- Keeps fingers off two live M8 terminals in a well in the edge of a battery module; up to 303 V from earth. Removable only with a tool.
- Datum: centre of the well's mouth, which is 96 × 32 mm.
- Around the mouth is a rebate 127 × 41 mm and 2 mm deep. Nothing may stand out beyond it.
- Two 2.9 mm tapping screws, heads 5.5 mm wide and 2.4 mm high, at 56 mm to either side. Round seats 11.4 mm wide and 4.6 mm deep surround their pilot holes.
- Terminal bolts at +25 and -23 mm along the well. Their cables, 10 mm thick, come straight out at +41 and -7 mm and are already fitted when the cover goes on.
- Indoors, -10 to 50 °C.
- Quantity: 30,000 a year.

The cover guards live metal and is handled at every installation, so it is moulded in flame-retardant glass-filled nylon. It has no undercut, and a plain two-plate mould makes it.

It is a 126 × 40 mm plate, 2 mm thick, which fills the rebate flush with 0.5 mm of play all round.

The cables are already in place, so closed holes would not do. Two notches 11 mm wide run in from one long edge, and the cover slides over the cables from the side. They end 5.5 mm past the centre line and leave the bolt heads covered.

Between each cable and the side of the well, however, the notch leaves a hole 11 mm wide and 11 mm long. A whole finger, taken as 12 mm thick, does not pass, but its tip enters beside the barrel of the live lug, and the cover alone does not keep it off bare metal. The cables' designer is therefore asked to supply every lug with a heat-shrink sleeve rated for 600 V, shrunk on from the flat up over 10 mm of the cable's insulation. The tip then meets only the sleeve; the flat lies some 20 mm down the well, out of its reach. A cable without its sleeve must not be connected.

The sleeve may be at most 0.4 mm thick once shrunk. Over the 10 mm cable it then measures 10.8 mm and still passes the 11 mm notch, which is kept narrower than a finger.

A 2.4 mm screw head cannot sink into a 2 mm plate. At each screw the plate therefore forms a cup, 2.6 mm deep inside and 4.6 mm high overall, which drops into the round seat. The head stays below the surface.

The part in OpenSCAD (millimetres):

```openscad
// Terminal cover.

$fn = 96;
eps = 0.01;

RIM_DRAFT = 2;
WELL_R = 2;
TERMINAL_WELL_Y = 15;  // middle of the well; like the terminals' places below, measured along the module's edge
MINUS_Y = 40;
PLUS_Y = -8;
COVER_SIZE = [126, 40];
COVER_T = 2;
COVER_SCREW_PITCH = 112;
CUP_D = 7;
CUP_DEPTH = 2.6;
CUP_WALL = 1.7;
COVER_HOLE_D = 3.6;
CABLE_NOTCH_W = 11;  // passes a 10 mm cable in its 0.4 mm sleeve, but not a 12 mm finger
LUG_REACH = 16;
CABLES_Y = [for (y = [MINUS_Y, PLUS_Y]) y + LUG_REACH];  // right-angled lugs bring the 16 mm2 cables straight out
CUP_H = CUP_DEPTH + COVER_T;
notches = [for (y = CABLES_Y) y - TERMINAL_WELL_Y];

slope = tan(RIM_DRAFT);

module plate() {
    linear_extrude(COVER_T)
        difference() {
            offset(r = WELL_R) offset(delta = -WELL_R)
                square(COVER_SIZE, center = true);
            for (x = notches)
                hull()
                    for (y = [0, COVER_SIZE[1]])
                        translate([x, y]) circle(d = CABLE_NOTCH_W);
        }
}

module at_screws() {
    for (x = [-1, 1] * COVER_SCREW_PITCH / 2)
        translate([x, 0, 0]) children();
}

difference() {
    union() {
        plate();
        at_screws()
            cylinder(h = CUP_H, r1 = CUP_D / 2 + CUP_WALL, r2 = CUP_D / 2 + CUP_WALL - CUP_H * slope);
    }
    at_screws() {
        translate([0, 0, -eps])
            cylinder(h = CUP_DEPTH + eps, r1 = CUP_D / 2 + eps * slope, r2 = CUP_D / 2 - CUP_DEPTH * slope);
        translate([0, 0, -eps])
            cylinder(h = CUP_H + 2 * eps, d = COVER_HOLE_D);
    }
}
```
